This cross-member joins the two side tubes of the table's tilting hip section. 300 a year.

Use the section's hinge axis and the table's centre line as datum. The side tubes are 30 mm square steel, with their inner faces 214.5 mm either side of the centre line and their tops 16 mm above the axis. The member's own centre line is 150 mm behind the axis. A 30 mm square stub tube is welded to its rear face, 35 mm off centre, and carries the pin of the lifting link. That pin is on the table's centre line, 226 mm behind the axis.

At worst the link pushes the pin up with 1.8 kN and sideways with 3.7 kN. A cushion board lies on top of the frame, so nothing may stand above the side tubes.

The pin sits 76 mm behind the member, so the link bends it both upwards and rearwards, and also twists it. A closed square tube suits all three.

I take 30 x 30 x 2 in S355, 429 mm long, sawn square to fit between the side tubes. Its height equals theirs, so the top is flush under the cushion board, and the stub meets a face of its own size.

With the ends taken as pinned, the upward push gives a reaction of 900 N, which acts over 250 mm to the stub: 900 × 250 / 1,815 = 124 MPa. The sideways push goes through the welded corners to the hinges in the side tubes, 150 mm ahead of the member and 459 mm apart. It loads them fore and aft with 3,700 × 226 / 459 = 1,822 N. If they share it evenly, each also takes 1,850 N sideways, and the stub sees (1,822 × 264.5 − 1,850 × 150) / 1,815 = 113 MPa more. The sideways push itself adds 9 MPa, which makes 246 MPa against a yield of 355. The corners see 1,850 × 150 / 1,815 = 153 MPa from the sideways push. If play in the hinges puts 2.4 kN on one and 1.3 kN on the other, the stub reaches about 290 MPa, still below yield.

The tube has no holes, so nothing weakens it at the stub. It is MIG welded into the frame and powder coated with it.

CAD program (CadQuery, mm):

```python
"""Section tie. X runs along it and Z up; the origin is its middle, 150 mm behind the hinge axis and 1 mm above it."""

import cadquery as cq

RAIL = (25, 50, 2)
SQUARE = (30, 30, 2)
PROUD = 4
SLED_X = 264.5
SLED_IN = SLED_X - RAIL[0] / 2
HINGE_PLAY = 1.5
FRAME_X = SLED_IN - HINGE_PLAY - 2 - PROUD - SQUARE[0] / 2

wide, high, wall = SQUARE

x = FRAME_X - SQUARE[0] / 2

bore = (
    cq.Workplane("XY")
    .box(2 * x, wide - 2 * wall, high - 2 * wall)
    .edges("|X")
    .fillet(wall)
)

result = (
    cq.Workplane("XY")
    .box(2 * x, wide, high)
    .edges("|X")
    .fillet(2 * wall)
    .cut(bore)
)
```
